When the pump of a pool cleaner stops, the debris in its bag must not fall back down the upright pipe it came through, so the pipe needs a flap that the flow lifts by about 70 degrees and that shuts by itself. The pipe's top is 88 mm outside and 84.4 mm inside; on one side a ledge 2 mm thick, flush with the top, begins 31 mm from the axis and has two 3.4 mm holes, 20 mm apart on a line that runs parallel to the ledge's edge, 36 mm from the axis. The bag round it is 146 mm in diameter, and debris needs a gap of at least 25 mm to sink past; the water is chlorinated, and 6,000 are needed a year.

With so little force from the flow, a pin hinge could jam on grit. A single soft disc bends instead. It is 89 mm across, so it lands on the pipe's whole rim and leaves 28 mm to the bag.

The disc is 1.6 mm thick, but a groove 6 mm wide thins it to 0.7 mm beside the ledge. Stiffness goes with the cube of thickness, so the groove bends about twelve times more easily. At 70 degrees the strain there is 0.35 x 1.22 / 6 = 7%, which TPU takes again and again, and its spring helps the flap shut.

Two moulded studs button through the ledge. Their 4.6 mm heads squeeze through the 3.4 mm holes, led by tapered tips, so no screw is needed. The same softness lets the studs be stripped from a simple mould, and the gate lies behind the hinge so that the melt flows across it.

CAD program (FreeCAD, mm):

```python
"""Funnel flap. A soft check flap, buttoned on the stand pipe: the flow lifts it, and it shuts when the pump stops."""

import math

import FreeCAD as App
import Part
from FreeCAD import Vector

STANDPIPE_TOP = 345
STANDPIPE_R = 44
FLAP_T = 1.6
FLAP_HINGE = (25, 31)
FLAP_HINGE_T = 0.7
LEDGE_T = 2
FLAP_STUDS, FLAP_STUD_D = [(36, -10), (36, 10)], 3.4
UP = Vector(0, 0, 1)


def section(points, at=(0, 0)):
    """The half section (radius, z) of a round form on the upright axis at that place."""
    corners = [Vector(at[0] + r, at[1], z) for r, z in points]
    return Part.Face(Part.makePolygon(corners + corners[:1]))


def hinge_groove():
    x0, x1 = FLAP_HINGE
    bottom = STANDPIPE_TOP + FLAP_HINGE_T
    top = bottom + FLAP_T
    spread = FLAP_T * math.tan(math.radians(20))
    corners = [
        Vector(x0, -50, bottom),
        Vector(x1, -50, bottom),
        Vector(x1 + spread, -50, top),
        Vector(x0 - spread, -50, top),
    ]
    return Part.Face(Part.makePolygon(corners + corners[:1])).extrude(Vector(0, 100, 0))


stud, under = FLAP_STUD_D / 2, STANDPIPE_TOP - LEDGE_T
flap = Part.makeCylinder(STANDPIPE_R + 0.5, FLAP_T, Vector(0, 0, STANDPIPE_TOP))
flap = flap.cut(hinge_groove())
studs = []
for at in FLAP_STUDS:
    profile = section([(0, STANDPIPE_TOP), (stud, STANDPIPE_TOP), (stud, under), (stud + 0.6, under), (stud + 0.6, under - 0.5), (1, under - 4), (0, under - 4)], at)
    studs.append(profile.revolve(Vector(*at, 0), UP, 360))
flap = flap.multiFuse(studs).removeSplitter()

result = flap
Part.show(result)
```
